Four steel angles form a square cover frame round a chamber in a cleanroom wall. The installer joins them on site. At each corner we need a part that ties two angles together, keeps them square and covers the mitre between their faces.

Take the corner of the frame's inner opening as datum. Each face is 36 mm wide, measured outward from the opening. The first 4 mm of that is taken up by a fold, from which a leg rises along the opening. Both legs end at the datum, which leaves a small open square beyond them. Each angle has an M5 stud 7 mm before the corner and 18 mm out, standing 6 mm above the face. The nearest wall screw is 26 mm before the corner, with a head or washer up to 18 mm across.

The load is the 3.3 kg frame when it is lifted by one side. Cleaners wipe it with isopropanol. Make 800 a year.

A flat L does the whole job, so this is a laser-cut plate of 2 mm DC01, tumbled to take off the burrs and powder coated. It needs no bend.

The arms are 32 mm wide. They start 4 mm out, clear of the folds, and end flush with the faces' outer edges, so the mitre is covered over its full width.

Each arm runs 16 mm back from the corner. An 18 mm washer on the wall screw begins at 17 mm, so it still has 1 mm of room.

At the inside corner a small square of the plate reaches in to 0.2 mm from the datum. It fills the opening beyond the ends of the two legs, where dirt would otherwise collect.

The two 5.5 mm holes leave 0.25 mm round each M5 stud, which lets the installer square the frame before tightening. One stud in each angle is enough for a 3.3 kg frame that is then screwed to the wall.

The model, in CadQuery:

```python
"""Corner plate."""

import cadquery as cq

WALL = 2
SEAM = 0.2  # gap between the small inner square and the ends of the angles' legs
LOOSE_FLANGE = 36
CORNER_ARM, CORNER_STUD = 16, 7  # from a corner of its opening to the end of the corner plate, and to the stud
CLEAR = {4: 4.5, 5: 5.5}

root, width = 2 * WALL, LOOSE_FLANGE
plate = (
    cq.Workplane("XY")
    .polyline([(SEAM, SEAM), (root, SEAM), (root, -CORNER_ARM), (width, -CORNER_ARM), (width, width),
               (-CORNER_ARM, width), (-CORNER_ARM, root), (SEAM, root)])
    .close()
    .pushPoints([(-CORNER_STUD, width / 2), (width / 2, -CORNER_STUD)])
    .circle(CLEAR[5] / 2)
    .extrude(WALL)
)

result = plate
```
